- First gear of a servo's reduction, fixed on the motor shaft.
- Shaft: 2.0 mm, with a light knurl of 2.015 mm over its last 2.2 mm. Datum is the shaft's end, which nothing may pass.
- Mating wheel: 49 teeth, module 0.3, 20 degrees, profile shift -0.4, on a centre distance of 9.0 mm. Its teeth lie 0.2 to 1.2 mm below the datum.
- Room: a round pocket 4.6 mm across at its narrowest; the motor's boss begins 3.1 mm below the datum.
- 10.3 mN m at stall, 13,800 rpm unloaded, reversing constantly, greased.
- 30,000 a year.

Centre distance and wheel leave one tooth count: 2 x 9.0 / 0.3 - 49 = 11. So few teeth would be undercut, so the profile is shifted by +0.4, which also answers the wheel's -0.4. The tips come to 4.14 mm and clear the pocket.

The thin place is between tooth root and bore, 1.395 - 1.0 = 0.4 mm. That calls for steel. 42CrMo4 bought quenched and tempered can be reamed and hobbed as it is, and the tooth force is only 10.3 / 1.65 = 6 N, so no further hardening is needed.

The wheel needs 1 mm of face, but the pinion is 2.2 mm long to grip the whole knurl. The bore is reamed to 2.0 mm for a press of 0.015 mm over the knurl. A smooth shaft of that size would strain the thin roots past their yield of 750 MPa: 210,000 x 0.015 / 2.0 x (1 + (2.0 / 2.79)^2) / 2 = 1,190 MPa. The light knurl bears only on its crests, which flatten as the pinion goes on, so the bore must not be made smaller. A small countersink at the motor's end starts the press.

The part in FreeCAD (millimetres):

```python
"""Motor pinion. Pressed on until it is flush with the end of the motor's shaft.
z = 0 is its end toward the motor; the datum, the shaft's end, is at z = 2.2."""

import FreeCAD as App
import Part
from FreeCAD import Vector
from math import acos, cos, pi, radians, sin, tan


class Gear:
    def __init__(self, module, teeth, shift, backlash=0.02, pressure_angle=20):
        self.module = module
        self.teeth = teeth
        self.shift = shift
        self.backlash = backlash
        self.pressure_angle = pressure_angle

    @property
    def pitch_r(self):
        return self.module * self.teeth / 2

    @property
    def tip_r(self):
        return self.pitch_r + self.module * (1 + self.shift)

    @property
    def root_r(self):
        return self.tip_r - 2.25 * self.module


PINION_0 = Gear(0.3, 11, 0.4)
BREAK = 0.1
FACE_0 = 2.2
BORE_LEAD_IN = 0.15
MOTOR_SHAFT_D = 2
UP = Vector(0, 0, 1)


def tooth_gaps(gear):
    """The gaps between involute teeth; a tooth points along +x."""
    angle = radians(gear.pressure_angle)
    base_r, outer_r = gear.pitch_r * cos(angle), gear.tip_r + 0.1 * gear.module
    thickness = gear.module * (pi / 2 + 2 * gear.shift * tan(angle)) - gear.backlash

    def flank_point(r):
        roll = acos(min(base_r / r, 1))
        half_gap = pi / gear.teeth - thickness / (2 * gear.pitch_r) - (tan(angle) - angle) + (tan(roll) - roll)
        return Vector(r * cos(half_gap), r * sin(half_gap), 0)

    def spline(points):
        curve = Part.BSplineCurve()
        curve.interpolate(points)
        return curve.toShape()

    start_r = gear.root_r + 0.25 * gear.module
    flank = [flank_point(start_r + (outer_r - start_r) * k / 5) for k in range(6)]
    other = [Vector(p.x, -p.y, 0) for p in flank]
    gap = Part.Face(Part.Wire([
        spline(other),
        Part.LineSegment(other[-1], Vector(outer_r + gear.module, 0, 0)).toShape(),
        Part.LineSegment(Vector(outer_r + gear.module, 0, 0), flank[-1]).toShape(),
        spline(flank),
        Part.Arc(flank[0], Vector(gear.root_r, 0, 0), other[0]).toShape(),
    ]))
    return [gap.rotated(Vector(), UP, (k + 0.5) * 360 / gear.teeth) for k in range(gear.teeth)]


pinion = Part.makeCylinder(PINION_0.tip_r, FACE_0)
pinion = pinion.makeChamfer(BREAK, [e for e in pinion.Edges if isinstance(e.Curve, Part.Circle)])
# The seam goes into a gap, so that it splits no tooth tip
pinion = pinion.rotated(Vector(), UP, 180 / PINION_0.teeth)

bore = Part.makeCylinder(MOTOR_SHAFT_D / 2, FACE_0)
lead_in = Part.makeCone(MOTOR_SHAFT_D / 2 + BORE_LEAD_IN, MOTOR_SHAFT_D / 2, BORE_LEAD_IN)
pinion = pinion.cut(bore).cut(lead_in)
pinion = pinion.cut([gap.extrude(UP * FACE_0) for gap in tooth_gaps(PINION_0)])

result = pinion
Part.show(result)
```
